On top of a drone's mast sits a carrier with eight range sensors. The piece wanted here joins the two. Origin at the mast's top end, on its axis; z up, mm.

- Mast: 20 outside, with a 3.4 cross hole along x at z = −17.
- Carrier: flat underside, 112 across, at z = 3.5. It takes three 2.9 mm tapping screws from below, on a 33 radius at 80°, 200° and 320°. The sensors' eight M2 screws also go in from below, on a 51 radius; their heads, 3.8 wide, stand on the underside and must stay clear.
- Two 3.5 mm leads climb beside the mast and enter the carrier by a 10 mm hole at (−30, −30).
- The sensors and their carrier weigh about 0.15 kg. A knock gives 50 N sideways.
- Rain and disinfectant must not run into the mast.
- 50 a year.

A socket for the mast and a plate for the carrier make a simple mushroom, printed in nylon powder as one piece.

The cup is 32 mm outside, with a 20.4 mm bore 22 mm deep, and the plate closes it above, so the mast's end stays covered. A 4 mm fillet where cup and plate meet spreads the bending from a knock. The mast's cross screw has flat seats 15 mm from the axis, sunk into the round side.

The plate is 82 mm wide and 3.5 mm thick, enough to back all three screws without reaching the sensors' own screws near the carrier's edge. At (−30, −30) the leads' 10 mm hole breaks out through its rim. The leads can be laid in from the side.

The model, in CadQuery:

```python
"""Mast cup."""

import math
import cadquery as cq

CLEAR = {2: 2.4, 2.5: 2.9, 3: 3.4, 4: 4.5, 5: 5.3}
LEAD_IN = 0.5
PRINT_PLAY = 0.4
MAST_D = 20
MAST_PINS = (31, 17)
CUP_D, CUP_FLAT, CUP_H, FLANGE_D, FLANGE_T, CUP_SCREW_R = 32, 15, 22, 82, 3.5, 33
TOWER_HOLE = (-30, -30)


def polar(r, angle):
    return r * math.cos(math.radians(angle)), r * math.sin(math.radians(angle))


CUP_SCREWS = [polar(CUP_SCREW_R, a) for a in (80, 200, 320)]
SPOT_D = 8

cup = (
    cq.Workplane("XY")
    .circle(FLANGE_D / 2)
    .extrude(FLANGE_T)
    .faces("<Z")
    .workplane()
    .circle(CUP_D / 2)
    .extrude(CUP_H)
    .edges(cq.selectors.BoxSelector((-CUP_D, -CUP_D, -1), (CUP_D, CUP_D, 1), boundingbox=True))
    .fillet(4)
)
cup = (
    cup.faces("<Z")
    .workplane()
    .hole(MAST_D + PRINT_PLAY, CUP_H)
    .faces("<Z")
    .edges(cq.selectors.RadiusNthSelector(0))
    .chamfer(LEAD_IN)
)
cup = (
    cup.faces(">Z")
    .workplane(origin=(0, 0, FLANGE_T))
    .pushPoints(CUP_SCREWS)
    .hole(CLEAR[3])
    .faces(">Z")
    .workplane(origin=(0, 0, FLANGE_T))
    .pushPoints([TOWER_HOLE])
    .hole(10)
)

pin_plane = cq.Workplane("YZ", origin=(0, 0, -MAST_PINS[1]))
pin_holes = pin_plane.circle(CLEAR[3] / 2).extrude(CUP_FLAT + 1.5, both=True)
spot = pin_plane.workplane(offset=CUP_FLAT).circle(SPOT_D / 2).extrude(1.5)

result = cup.cut(pin_holes).cut(spot).cut(spot.mirror("YZ"))
```
